Two bars hold a 610 x 610 x 70 mm HEPA filter against its gasket in each side of an air shower, one along the top edge and one along the bottom, which makes 1200 bars a year. Each is bolted down on two fixed pillars, 14 mm across with M6 threads and 630 mm apart, whose heads lie level with the filter's back when the gasket is squeezed as it should be; the filter's rim is 20 mm wide, its middle is in line with the pillars, and the bar comes in through an opening 700 mm wide. The gasket pushes back with 0.8 N/mm over 2360 mm, or 472 N a pillar, and the filter's stiff frame brings this to the bar at its corners, 20 mm inside each pillar; the bar sits in clean air at 5 to 40 °C and comes off at every filter change.

Since the pillars set the squeeze, the bar only has to stay straight while it is pulled down hard on them. It is laser-cut from 2 mm stainless 304, which sheds no rust into the clean air, and folded to a channel 30 mm wide, 15 high and 660 long.

The load bends it with 472 x 20 = 9440 N mm. A flat 30 x 2 strip (section modulus 20 mm³) would see 470 MPa and stay bent. With the two legs I is about 2320 mm⁴, and the stress at their edges is 43 MPa.

The legs point away from the filter. The web between the folds is flat for 22 mm and so bears on the whole 20 mm rim, and the bolt heads stand in the channel with room for a socket. The bolt holes are slots of 10 x 7 mm, long in the bar's direction: they take up 2 mm either way at each pillar, and so 4 mm either way in the pillars' pitch.

The part in FreeCAD (millimetres):

```python
"""Clamp bar."""

import FreeCAD as App
import Part
from FreeCAD import Vector

PLATE = 2
HEPA = 610
HEPA_RIM = 20
HEPA_SIDE_PLAY = 3
BAR_L, BAR_W, BAR_H, BAR_SLOT = 660, 30, 15, (10, 7)
PILLAR_D = 14
PILLAR_PITCH = (HEPA + 2 * HEPA_SIDE_PLAY + PILLAR_D, HEPA - HEPA_RIM)

PILLAR_PAIR = [Vector(-PILLAR_PITCH[0] / 2, 0, 0), Vector(PILLAR_PITCH[0] / 2, 0, 0)]


def rounded_block(length, width, bottom, top, radius):
    """Block along X, centred on the X axis, with its two long bottom edges rounded."""
    block = Part.makeBox(length, width, top - bottom, Vector(-length / 2, -width / 2, bottom))
    edges = [e for e in block.Edges if e.CenterOfMass.z < bottom + 0.01 and e.Length > length - 0.01]
    return block.makeFillet(radius, edges)


def channel(length, width, depth, t):
    """Folded channel, open at the top, with an inside bend radius of t."""
    outside = rounded_block(length, width, 0, depth, 2 * t)
    inside = rounded_block(length, width - 2 * t, t, depth, t)
    return outside.cut(inside)


def slot(length, width, height):
    """Slot along X, centred on the origin, from z = 0 up."""
    x, r = (length - width) / 2, width / 2
    outline = Part.Wire([
        Part.LineSegment(Vector(-x, -r, 0), Vector(x, -r, 0)).toShape(),
        Part.Arc(Vector(x, -r, 0), Vector(x + r, 0, 0), Vector(x, r, 0)).toShape(),
        Part.LineSegment(Vector(x, r, 0), Vector(-x, r, 0)).toShape(),
        Part.Arc(Vector(-x, r, 0), Vector(-x - r, 0, 0), Vector(-x, -r, 0)).toShape(),
    ])
    return Part.Face(outline).extrude(Vector(0, 0, height))


bar = channel(BAR_L, BAR_W, BAR_H, PLATE)
for position in PILLAR_PAIR:
    bar = bar.cut(slot(*BAR_SLOT, PLATE).translated(position))

result = bar
Part.show(result)
```
